Each quadcopter has four arms, left and right corners being mirror images; that makes 40,000 arms a year, so price matters. Tell me how far the tip rises.

Datum: motor axis, x outward along the arm. The 37 mm motor sits on top with four M3 screws on a 19 mm circle, at 45° to the arm, and needs a 7 mm relief under its shaft. It lifts with up to 27 N. Its 254 mm propeller has its blade tips 40 mm above the arm and must not touch the next one, whose axis is 262 mm away along the aircraft; the arm stands at 55° to that line. The root is clamped between two flat plates, whose edge is at x = −170, by M3 screws at (−180.0, −8.8) and (−178.2, 3.4). It may reach the aircraft's centre line, which runs through (−191.0, −10.5) and (−184.7, −19.5). Keep clear of a 5.7 mm screw head at (−187.0, 10.4).

A side brace bolts on with M3 at (−48, 8) and (−57, 8). A wire sleeve 9.2 mm wide lies along the top.

Both faces are flat and every hole goes straight through, so one outline serves all four corners: two arms simply lie upside down. It is routed from 7 mm carbon laminate with fibres along and across the arm and at least 50 GPa along it. Phenolic laminate costs far less, but the sums below rule it out.

The shank is 11 mm wide, which leaves 0.9 mm on each side of the wire sleeve. Its highest stress is where the root starts to widen, 160 mm from the motor: 27 × 160 / (11 × 7² / 6) = 48 MPa, about a tenth of the roughly 500 MPa that such a sheet bears in bending.

Stiffness decides the sheet. At 50 GPa the tip rises 27 × 170³ / (3 × 50,000 × 314) = 2.8 mm at full lift, and the motor leans inward by 27 × 170² / (2 × 50,000 × 314) = 0.025 rad, about 1.4°. The blade tips turn 44 mm above the middle of the arm's thickness, so front and rear propellers close by 2 × 44 × 0.025 × cos 55° = 1.3 mm. Of the 262 − 254 = 8 mm between them, 6.7 mm is left. In phenolic, at about 7 GPa, the tip would rise 20 mm and the motor lean by 0.178 rad, about 10°. The propellers would close by 9 mm and could strike, so the arm must not be made from it, whatever the price.

The root spreads around its two screws and ends 0.1 mm short of the centre line. A lug carries the brace screws with 2.9 mm of material outside the holes. At the tip, four ears surround the motor screws, and a small window lightens the nose.

The part in build123d (millimetres):

```python
"""Arm. One shape for all four corners: two of them lie upside down."""

import math
from build123d import *

MOTOR_X, MOTOR_Y = 131, 162.5
ARM_ANGLE, ARM_W, ARM_T = 55, 11, 7  # carbon laminate, at least 50 GPa along the arm
M3_CLEAR = 3.2
MID_POST = (35, 10)
ROOT_BOLT = (26, 18.5)
ARM_TIP = [(25.5, 0, 2), (17.5, 6.5, 10), (11.5, 7.5, 2), (9, 10.5, 2.5), (4, 10.5, 2.5), (0, 8.5, 2), (-4, 10.5, 2.5), (-10.5, 10.5, 3)]
ARM_NECK = -16
ARM_ROOT = [(22.5, 23, 4), (19.5, 17, 3), (30, 6, 4), (30, 0.1, 1), (41, 0.1, 1), (41, 22, 6)]  # in frame coordinates
ARM_ROOT_FLARE = -160
ARM_WINDOW = [(21.5, 0, 1.7), (12, 5, 1.7), (12, 0, 0)]
MOTOR_CIRCLE, MOTOR_RELIEF = 19, 7  # four M3 on a 19 mm circle, the standard seat of this motor class
LUG_STATIONS, LUG_OFFSET, LUG_EDGE = (-48, -57), 8, 12.5
ROTORS = {"front left": (1, 1, 1, 50), "front right": (1, -1, -1, 67), "rear right": (-1, -1, 1, 111), "rear left": (-1, 1, -1, 10)}


def four(point):
    return [(sx * point[0], sy * point[1]) for sx, sy, *_ in ROTORS.values()]


def to_arm(x, y, r=0):
    """A point of the frame in the coordinates of the front left arm."""
    v = Vector(x - MOTOR_X, y - MOTOR_Y).rotate(Axis.Z, -ARM_ANGLE)
    return v.X, v.Y, r


def rounded(rows):
    """A face through rows of (x, y, corner radius)."""
    corners = []
    for before, (x, y, radius), after in zip(rows[-1:] + rows[:-1], rows, rows[1:] + rows[:1]):
        p = Vector(x, y)
        a, b = (Vector(*before[:2]) - p).normalized(), (Vector(*after[:2]) - p).normalized()
        half = math.radians(a.get_angle(b)) / 2
        leg = radius / math.tan(half)
        corners.append((p + a * leg, p + (a + b).normalized() * (radius / math.sin(half) - radius), p + b * leg) if radius else (p,))
    edges = []
    for corner, following in zip(corners, corners[1:] + corners[:1]):
        if len(corner) > 1:
            edges.append(Edge.make_three_point_arc(*corner))
        edges.append(Edge.make_line(corner[-1], following[0]))
    face = Face(Wire(edges))
    return face if face.normal_at().Z > 0 else -face


def symmetric(half):
    """The left half's rows and their mirror image; a row on the centre line without a radius is no corner."""
    return rounded([r for r in half if r[1] or r[2]] + [(x, -y, r) for x, y, r in half[::-1] if y])


MOTOR_BOLTS = four((MOTOR_CIRCLE / 2 * math.cos(math.pi / 4),) * 2)

edge, (outer, inner) = ARM_W / 2, LUG_STATIONS
lug = [(outer + 10, edge, 4), (outer + 3.5, LUG_EDGE, 3), (inner - 3.5, LUG_EDGE, 3), (inner - 10, edge, 4)]
root = [to_arm(*row) for row in ARM_ROOT]
rows = [*ARM_TIP, (ARM_NECK, edge, 6), *lug, (ARM_ROOT_FLARE, edge, 10), *root, (ARM_ROOT_FLARE, -edge, 10), (ARM_NECK, -edge, 6), *[(x, -y, r) for x, y, r in ARM_TIP[:0:-1]]]
with BuildPart() as arm:
    extrude(rounded(rows), ARM_T)
    extrude(symmetric(ARM_WINDOW), ARM_T, mode=Mode.SUBTRACT)
    with Locations(*MOTOR_BOLTS, *[(u, LUG_OFFSET) for u in LUG_STATIONS], to_arm(*MID_POST), to_arm(*ROOT_BOLT)):
        Hole(M3_CLEAR / 2)
    Hole(MOTOR_RELIEF / 2)

result = arm.part
```
